The ball of a tabletop football game is 27 mm across, hollow and made in two halves; this is the half that carries the joint. The other half is a hemisphere with a recess inside its rim, 24.8 mm in diameter and 1.5 mm deep, which leaves a flat rim 1.1 mm wide out to the ball's surface. The halves must find each other's centre without a jig and stay together for good, since loose shells would be a hazard to small children. The ball is kicked against wooden walls and falls from the table onto hard floors. It should roll true. Volume is 50,000 a year.

Kicks and falls call for a tough plastic that also welds well, so the half is moulded in ABS. An even 2.2 mm wall keeps it round as it cools and puts the mass evenly about the centre; the whole ball weighs about 4.5 g.

A lip 24.6 mm in diameter and 1.3 mm long stands out from the rim. It enters the other half's recess with 0.1 mm of play all round, which centres the shells, and stops 0.2 mm short of the recess's floor, so that the outer rims meet first.

On the rim, in the middle of the 1.1 mm face, runs a pointed ridge 0.3 mm high and 0.6 mm wide. Ultrasonic welding melts it and joins the halves all round, with no glue or loose fastener. The gate is at the rim. The strength of the weld has to be shown in drop tests. Even a sound weld leaves one hazard: at 27 mm the whole ball passes the 31.7 mm cylinder for small parts and the 44.5 mm gauge for small balls, so a small child can choke on it. The game and its box must carry the small-ball warning and say that it is not for children under three. The model still lacks both the warning and the age limit. The brief fixes the ball's size, so a larger ball is no way out. The designers of the box and the end wall are asked to put these words on the front of the box and on a label, 80 mm by 25 mm, on the outside of the end wall beside the opening where the ball is picked out: "WARNING: CHOKING HAZARD. Toy contains a small ball. Not for children under 3 years."

CAD program (FreeCAD, mm):

```python
"""Ball base."""

import FreeCAD as App
import Part
from FreeCAD import Vector

BALL_D = 27
BALL_WALL, BALL_LIP, BALL_PLAY, WELD_RIDGE = 2.2, 1.5, 0.1, 0.3  # two welded shells


def ball_shell():
    outer = Part.makeSphere(BALL_D / 2, Vector(0, 0, 0), Vector(0, 0, 1), 0, 90, 360)
    return outer.cut(Part.makeSphere(BALL_D / 2 - BALL_WALL))


lip_h = BALL_LIP - 2 * BALL_PLAY
lip_base = Vector(0, 0, -lip_h)
lip = Part.makeCylinder((BALL_D - BALL_WALL) / 2 - BALL_PLAY, lip_h, lip_base).cut(
    Part.makeCylinder(BALL_D / 2 - BALL_WALL, lip_h, lip_base)
)

ridge_r = BALL_D / 2 - BALL_WALL / 4
ridge_profile = Part.makePolygon([
    Vector(ridge_r + WELD_RIDGE, 0, 0),
    Vector(ridge_r, 0, -WELD_RIDGE),
    Vector(ridge_r - WELD_RIDGE, 0, 0),
    Vector(ridge_r + WELD_RIDGE, 0, 0),
])  # melts in the ultrasonic weld
ridge = Part.Face(ridge_profile).revolve(Vector(0, 0, 0), Vector(0, 0, 1), 360)

result = ball_shell().fuse(lip).fuse(ridge)
Part.show(result)
```
